A camera's cloth shutter has two curtains on one axis. The first hangs on two ribbon rollers, one at each end; the second hangs on a drum between them. This part joins the two rollers so that they turn as one, and the drum turns on it.

Heights are from the drum's lower face:
- Shaft inside: 3.0 mm across, turning and sliding freely.
- Lower roller: hexagon socket 4.2 mm across flats, from -3.8 to -0.05 mm.
- Drum: 5.05 mm bore, from 0 to 33.5 mm.
- Upper roller: the same socket, from 33.55 to 37.6 mm.
- A cross pin in the shaft sweeps up to -3.95 mm; the ceiling is at 37.7 mm.
- Both rollers keep the same angle, without play.
- Torque between them: up to 128 N mm when winding is forced against the stop.
- 150 a year, running dry.

Everything here turns about one line, so the part is a single tube, 41.4 mm long. It starts as bright brass tube (C360), is faced and reamed from both ends to 3.1 mm, and is ground to 5.0 mm outside. That leaves 0.05 mm for the drum to run on.

A hexagon is milled at each end, 4.22 mm across flats, for a light press in the 4.2 mm sockets. The two are in line, so they time the rollers without pins. Each socket goes on in six positions, though, 60 degrees apart, so both rollers need a mark that shows which flats belong together. Between them the round part is 33.6 mm long, which gives the drum 0.1 mm of end play.

The wall is thinnest at the flats, 0.56 mm. Taken as a 4.22 mm tube with a 3.1 mm bore, it sees about 12 MPa at 128 N mm. The lower end stays 0.15 mm clear of the cross pin.

The model, in FreeCAD:

```python
"""Drum sleeve. Heights are from the camera's underside, 16.3 mm below the drum's lower face."""

import math

import FreeCAD as App
import Part
from FreeCAD import Vector

CEILING_Z = 54
CROSS_PIN_Z = 11.6
DRUM_Z = (16.3, 49.8)

DOG_CUP_Z = CROSS_PIN_Z + 0.9
CAM_Z, TOP_ROLLER_Z, SLEEVE_HEX = (15.1, DRUM_Z[0] - 0.05), (DRUM_Z[1] + 0.05, CEILING_Z - 0.1), 4.2  # hexagons time both rollers on the sleeve
SLEEVE_DIAMETER, SLEEVE_BORE, SLEEVE_CHAMFER = 5, 3.1, 0.3


def around_hexagon(across, z0, z1):
    """What is cut from a turned blank to leave that outline."""
    radius = across / 2 / math.cos(math.pi / 6)
    corners = [
        Vector(radius * math.cos(i * math.pi / 3), radius * math.sin(i * math.pi / 3), z0)
        for i in range(6)
    ]
    hexagon = Part.Face(Part.makePolygon(corners + corners[:1])).extrude(Vector(0, 0, z1 - z0))
    return Part.makeCylinder(15, z1 - z0, Vector(0, 0, z0)).cut(hexagon)


length = TOP_ROLLER_Z[1] - DOG_CUP_Z
sleeve = Part.makeCylinder(SLEEVE_DIAMETER / 2, length, Vector(0, 0, DOG_CUP_Z))
rims = [edge for edge in sleeve.Edges if isinstance(edge.Curve, Part.Circle)]
sleeve = sleeve.makeChamfer(SLEEVE_CHAMFER, rims)
sleeve = sleeve.cut(Part.makeCylinder(SLEEVE_BORE / 2, length, Vector(0, 0, DOG_CUP_Z)))
for z0, z1 in ((DOG_CUP_Z, CAM_Z[1]), TOP_ROLLER_Z):
    sleeve = sleeve.cut(around_hexagon(SLEEVE_HEX + 0.02, z0, z1))

result = sleeve
Part.show(result)
```
